A small cap covers the power connection on the flat side of a motor housing. It needs a seal against hose water, IP65. Take the point midway between its two screws as origin, y toward the lead's exit.

The cap's rim is 37 × 26 mm, centred on the origin. At x ±13.6 it has a foot under each screw, 5.2 wide and running out to the side, which lands on the housing and holds the gap at 1.5 mm.

Inside, these must stay open: a window in the housing, 12 × 8, centred at (0.9, −6.5); and an earth terminal with a 5.6 mm ring at (−11, −7.7) and its barrel pointing toward +x, which must be clamped to the housing itself. A rubber grommet, 13 wide, presses on the gasket from y 7.8 outward.

50,000 a year.

I cut this from 2 mm soft NBR sheet on a steel-rule die. The cap's feet stop it at 1.5 mm, a squeeze of 25%, so the screws can be tightened hard without crushing the rubber.

It is 36.8 × 25.8 mm, just inside the cap's rim. The feet sit in slots, 5.6 wide, that are open to the sides, so both screws stay outside the sealed area.

The opening is two overlapping rectangles. One, 28.4 × 6.4, gives the earth terminal its place on the metal; the other, 15 × 13.9, clears the window. A single rectangle large enough for both would cut into the screw slots. As drawn, the narrowest bridge is 1.95 mm, between a slot's round end and the rounded corner of the terminal's opening, and the rear edge keeps 2 mm. The opening ends at y 3, so the grommet has whole rubber under it. Corners of R2.5 keep the soft sheet from tearing.

The model, in CadQuery:

```python
"""Cap gasket. Runs inboard of the cap's screws, round the plug's window and the earth lug."""

import cadquery as cq

SHEET_RUBBER = 2
CAP_W = 37
CAP_L = 26
CAP_R = 1
CAP_SCREW_X = 13.6
CAP_STOP_D = 5.2
CAP_GASKET_WINDOWS, CAP_GASKET_R = [(28.4, 6.4, -7.7), (15, 13.9, -3.95)], 2.5  # width, length and middle of each


def rounded_plate(width, length, radius, y=0):
    """A sheet-thick rectangle with round corners, its middle at y."""
    return (
        cq.Workplane("XY")
        .center(0, y)
        .rect(width, length)
        .extrude(SHEET_RUBBER)
        .edges("|Z")
        .fillet(radius)
    )


def keyholes(width, length):
    """A round end at each screw, running out past the sides."""
    x = CAP_SCREW_X + length / 2
    return (
        cq.Workplane("XY")
        .pushPoints([(x, 0), (-x, 0)])
        .slot2D(length + width, width)
        .extrude(SHEET_RUBBER)
    )


gasket = rounded_plate(CAP_W - 0.2, CAP_L - 0.2, CAP_R)
for width, length, y in CAP_GASKET_WINDOWS:
    gasket = gasket.cut(rounded_plate(width, length, CAP_GASKET_R, y))
gasket = gasket.cut(keyholes(CAP_STOP_D + 0.4, CAP_W / 2))

result = gasket
```
